The rudder servo in a drone's right fin must come out for service through the fin's inner face. Design the cover that closes this opening and carries the servo.

Positions are from the servo's shaft, which points up, and from the top of its case.
- Opening: from 22.3 mm ahead to 42.3 mm behind, and from 48.3 mm below to 24.3 mm above. The fin is about 29 mm thick at the shaft.
- Servo: case 40 x 20 x 36 mm, shaft 10 mm from one end; lugs 11 mm down, with four holes on 48 x 10 mm.
- The servo's arm is 27 mm long, swings 25° each way and points out through the cover.
- Two 2.2 mm tapping screws hold the cover, 10 mm behind the shaft, 43 mm below and 19 mm above. They go into lugs in the fin, whose faces lie 1.6 mm under the surface of the fin's inner face.
- Pushrod force: up to 130 N at stall.

Quantity: 60 a year, for outdoor use.

If the servo were fixed in the fin, its screws would be out of reach inside a 29 mm blade. Carried on the cover, it is screwed down on the bench and comes out with the cover, once the pushrod is off its arm.

The cover continues the fin's curved face and has posts on its back, so I print it from nylon powder as one piece and paint it. The skin is 1.3 mm thick with 5 mm corners. It fills the opening with 0.3 mm to spare all round.

Two posts, 8 mm long and 8 mm tall, stand at the ends of the case with 0.5 mm of play, under the servo's lugs. They reach across most of the fin's thickness and have 2.3 mm pilot holes for 2.9 mm tapping screws.

The arm leaves through a slot 26 mm long and 12 mm tall. Where it crosses the skin, about 15 mm from the shaft, a 25° swing moves it 7 mm each way, so the arm's own width still fits.

The brief's two screws are too few for the pushrod. Its 130 N act 14 mm outside their seats and twist the cover with 1.8 N m about their line. With these two alone, each boss takes half of that, and some 15 mm of skin on either side of it is bent to 6 x 450 / (15 x 1.3²) = 107 MPa, while printed nylon yields at about 45 MPa. So the cover has two more 2.2 mm screws, 26 mm below the top of the case, one 17 mm ahead of the shaft and one 37 mm behind it. Their seats lie deeper, up to 19 mm from the pushrod, so each takes at most 130 x 19 / 54 = 46 N. Its boss is 5 mm thick and grows down from the post above it. Where they join, 5.5 mm wide and 4 mm thick, the 46 N act 7 mm away and bend it to 6 x 46 x 7 / (5.5 x 4²) = 22 MPa.

I ask the fin's designer for a lug behind each of these two screws, 8 x 8 mm, with a 1.7 mm pilot hole and its face 4.2 mm under the fin's surface. Each lug must stand on a rib that joins both faces of the fin, since the screw's pull would bend a thin skin too far there as well.

CAD program (CadQuery, mm):

```python
"""Right servo cover, mirrored from the left one.

x points forward and z up, and y = 0 is the fin's middle. The servo's shaft stands at x = -1542 and the top of its case
at z = 128. The servo's own frame starts there, and its x points aft.
"""

import math
import cadquery as cq

EDGE = 0.8
NOSE_DRAFT = 0.012
FIN_LE, FIN_TIP_LE, FIN_TE, FIN_TOP, FIN_THICK = -1337, -1500, -1706, 373, 0.10
RUDDER_X = -1622
RUDDER_SERVO_Z = 128
COVER_XS, COVER_ZS, COVER_SCREWS = (-22, 42), (-48, 24), ((10, -43), (10, 19), (-17, -26), (37, -26))  # in the servo's frame; the last two screws take the pushrod's twist
SERVO = (40, 20, 36)
SERVO_SHAFT_X = 10
SERVO_LUG_Z = -11
SERVO_HOLES = [(x, y) for x in (-14, 34) for y in (-5, 5)]  # standard 48 x 10
SERVO_PLAY, SERVO_POST = 0.5, 8  # round the case for its lead; the posts that it is screwed to
LINK = 80
PILOT_D = 2.3


def spaced(first, last, count):
    return [first + (last - first) * k / (count - 1) for k in range(count)]


def crossing(gap, low, high):
    """Where gap() changes its sign between low and high."""
    for _ in range(32):
        mid = (low + high) / 2
        low, high = (mid, high) if (gap(mid) > 0) == (gap(low) > 0) else (low, mid)
    return low


def foil_point(u, chord, thick, inset=0.0):
    """x behind the leading edge (negative) and half thickness of a NACA section, at the root u of the chord fraction."""
    def on_skin(u):
        s = max(u, 0) ** 2
        half = 5 * thick * chord * (0.2969 * u - 0.126 * s - 0.3516 * s**2 + 0.2843 * s**3 - 0.1036 * s**4) + EDGE * s
        return -chord * (s + NOSE_DRAFT * u) / (1 + NOSE_DRAFT), half

    (x, y), (x0, y0), (x1, y1) = on_skin(u), on_skin(u - 0.001), on_skin(u + 0.001)
    run = math.hypot(x1 - x0, y1 - y0)
    return x - inset * (y1 - y0) / run, y + inset * (x1 - x0) / run


def foil_at(section, x, inset=0.0):
    """u and half thickness of a section (leading edge, chord, thickness) at station x."""
    le, *shape = section
    u = crossing(lambda u: le + foil_point(u, *shape, inset)[0] - x, 0, 1.01)
    return u, foil_point(u, *shape, inset)[1]


def fin_section(z):
    le = FIN_LE + (FIN_TIP_LE - FIN_LE) * z / FIN_TOP
    return le, le - FIN_TE, FIN_THICK


def fin_wire(z, inset=0.0):
    """The fin's whole section at height z, cut off square at the rear."""
    section = fin_section(z)
    le, *shape = section
    end = foil_at(section, FIN_TE + 22 * inset, inset)[0] if inset else 1
    half = [foil_point(u, *shape, inset) for u in spaced(0, end, 15)[1:]]
    outline = [*half[::-1], (-inset, 0), *[(x, -y) for x, y in half]]
    points = [cq.Vector(le + x, y, z) for x, y in outline]
    return cq.Wire.assembleEdges([
        cq.Edge.makeSpline(points, parameters=list(range(len(points)))),
        cq.Edge.makeLine(points[-1], points[0]),
    ])


def fin_blade(inset=0.0):
    wires = [fin_wire(z, inset) for z in (0, FIN_TOP - 4 - inset)]
    return cq.Workplane(obj=cq.Solid.makeLoft(wires, True))


def block(plane, xs, ys, zs):
    """A box between pairs of coordinates."""
    middle = tuple(sum(pair) / 2 for pair in (xs, ys, zs))
    return cq.Workplane(plane).pushPoints([middle]).box(*(abs(b - a) for a, b in (xs, ys, zs)))


RUDDER_SERVO = cq.Plane(origin=(RUDDER_X + LINK, 0, RUDDER_SERVO_Z), xDir=(-1, 0, 0), normal=(0, 0, 1))
SERVO_XS = (-SERVO_SHAFT_X - SERVO_PLAY, SERVO[0] - SERVO_SHAFT_X + SERVO_PLAY)  # the room that the case takes
POST_XS = (SERVO_XS[0] - SERVO_POST, SERVO_XS[1] + SERVO_POST)


def servo_pilots():
    return (
        cq.Workplane(RUDDER_SERVO)
        .workplane(offset=SERVO_LUG_Z - SERVO_POST - 1)
        .pushPoints(SERVO_HOLES)
        .circle(PILOT_D / 2)
        .extrude(SERVO_POST + 2)
    )


def cover_box():
    """The servo cover's window in the left fin's inner face."""
    return block(RUDDER_SERVO, COVER_XS, (4, 34), COVER_ZS).edges("|Y").fillet(5)


def cover_screws():
    """Where the cover's screws bear, in the left fin."""
    points = [(RUDDER_X + LINK - x, RUDDER_SERVO_Z + z) for x, z in COVER_SCREWS]
    return [(x, -round(foil_at(fin_section(z), x)[1] + 0.8, 1), z) for x, z in points]


def make_left_servo_cover():
    """A piece of the fin's inner face, with the rudder's servo on its back."""
    piece = fin_blade().cut(fin_blade(1.3)).intersect(cover_box())

    # What the servo's lugs are screwed to
    inside = fin_blade(0.5)
    for xs in zip(SERVO_XS, POST_XS):
        post = block(RUDDER_SERVO, xs, (-9, 20), (SERVO_LUG_Z - SERVO_POST, SERVO_LUG_Z))
        piece = piece.union(post.intersect(inside))

    screws = cover_screws()
    for at in screws:
        piece = piece.union(cq.Workplane("XZ", origin=at).circle(3).extrude(-2.4))
    for x, y, z in screws[2:]:  # thicker bosses, which grow down from the posts
        top = RUDDER_SERVO_Z + SERVO_LUG_Z - SERVO_POST + 1
        piece = piece.union(block("XY", (x - 4, x + 4), (y + 1.4, y + 5), (z - 4, top)))
    for x, y, z in screws:
        piece = piece.cut(cq.Workplane("XZ", origin=(x, y - 2, z)).circle(1.3).extrude(-8))

    piece = piece.cut(servo_pilots())
    return piece.cut(block(RUDDER_SERVO, (-13, 13), (5, 30), (0, 12)))  # the arm's slot


result = make_left_servo_cover().mirror("XZ")
```
